The last gear of a walking toy's drive must also be half of its overload clutch. Measure along the shaft from the face where gear and clutch hub meet.

The shaft is a 3 mm hexagon, and the gear must turn freely on it. A pinion drives the gear at 3.6:1: 10 teeth, module 0.5, 20°, shift +0.3, centre distance 11.5 mm. It covers from 1 mm before the datum to 4 mm past it. The hub is fast on the shaft and 11 mm across; its teeth will be made to match yours and reach from 2.8 to 5.2 mm radius. A coil spring, 5.6 mm outside, bears on the gear 4 mm past the datum with about 3.7 N.

Walking takes 12 mN m. The clutch must slip well below 62 mN m, where the motor stalls, and the gears must stay in mesh as it does. Greased, indoors; 100,000 a year.

The ratio asks for 36 teeth, and a shift of −0.3 keeps the 11.5 mm centre distance. I mould the gear in acetal, which slides well on steel and, greased, on its own kind.

The toothed rim is 2.5 mm wide. When the clutch slips, the gear climbs less than 1 mm along the shaft and stays within the pinion's width. A 6.4 mm hub carries the spring's end at 4 mm. The bore is 3.6 mm, so the gear turns on the hexagon's corners, which are 3.46 across.

Four grooves in the face, 2.4 mm wide and 0.8 deep, have flanks of 40°. They are as wide outside as inside, so once the hub turns in them, its teeth bear only at their outer ends, 5.2 mm from the axis. With a friction angle of about 15°, slip starts near 3.7 N × 5.2 mm × tan 55° = 27 mN m. The spring's rising force and rubbing on the shaft add to that. This lies between 12 and 62, but friction varies, so it has to be tested. The grooves are moulded in, open along the pull.

The part in CadQuery (millimetres):

```python
"""Output gear."""

import math
import cadquery as cq

DRAFT = 1.0
TOOTH_GAP = 0.1  # the teeth of a slip clutch bear on their flanks, not on tips or roots
MODULE, PRESSURE_ANGLE, SHIFT, BACKLASH = 0.5, 20, 0.3, 0.05
WHEEL_ADDENDUM = 1
WHEEL_TEETH = 36
WHEEL_W = 2.5
CLUTCH_D = 11
CLUTCH_HUB_D = 6.4
CLUTCH_TEETH = 4
CLUTCH_TOOTH_W = 2.4
CLUTCH_TOOTH_H = 0.8
CLUTCH_FLANK = 40  # degrees
OUTPUT_L, OUTPUT_BORE = 4, 3.6  # the gear turns on the hexagon's corners when the clutch slips


def tan(degrees):
    return math.tan(math.radians(degrees))


def polar(r, degrees):
    return r * math.cos(math.radians(degrees)), r * math.sin(math.radians(degrees))


def face_teeth(count, width, height, slope, inner, outer):
    """Radial teeth with flanks at that slope, of that width at z = 0; they stand on a face just under it."""
    low, high = (width / 2 - z / tan(slope) for z in (-TOOTH_GAP, height))
    tooth = (
        cq.Workplane("YZ", origin=(inner, 0, 0))
        .polyline([(low, -TOOTH_GAP), (high, height), (-high, height), (-low, -TOOTH_GAP)])
        .close()
        .extrude(outer - inner)
    )
    return [tooth.rotate((0, 0, 0), (0, 0, 1), 360 * k / count) for k in range(count)]


def gear_outline(teeth, shift):
    """Involute teeth; one points along +x."""
    angle, pitch = math.radians(PRESSURE_ANGLE), MODULE * teeth / 2
    base, root, tip = pitch * math.cos(angle), pitch + MODULE * (shift - 1.25), pitch + MODULE * (shift + WHEEL_ADDENDUM)
    thickness = MODULE * (math.pi / 2 + 2 * shift * math.tan(angle)) - BACKLASH

    def half_width(r):
        roll = math.acos(min(base / r, 1))
        return math.degrees(thickness / (2 * pitch) + math.tan(angle) - angle - math.tan(roll) + roll)

    middle = (base + tip) / 2
    wire = cq.Workplane("XY").moveTo(*polar(root, -half_width(root)))
    for k in range(teeth):
        at = 360 * k / teeth
        rise, fall = ([polar(r, at + way * half_width(r)) for r in (root, base, middle, tip)] for way in (-1, 1))
        if k:
            wire = wire.lineTo(*rise[0])
        wire = (
            wire.lineTo(*rise[1])
            .threePointArc(rise[2], rise[3])
            .lineTo(*fall[3])
            .threePointArc(fall[2], fall[1])
            .lineTo(*fall[0])
        )
    return wire.close()


gear = (
    gear_outline(WHEEL_TEETH, -SHIFT)
    .extrude(WHEEL_W)
    .faces(">Z")
    .workplane(origin=(0, 0, WHEEL_W))
    .circle(CLUTCH_HUB_D / 2)
    .extrude(OUTPUT_L - WHEEL_W, taper=DRAFT)
    .faces(">Z")
    .workplane(origin=(0, 0, OUTPUT_L))
    .hole(OUTPUT_BORE)
)
for tooth in face_teeth(CLUTCH_TEETH, CLUTCH_TOOTH_W, CLUTCH_TOOTH_H, CLUTCH_FLANK, 2.5, CLUTCH_D / 2):
    gear = gear.cut(tooth)

result = gear
```
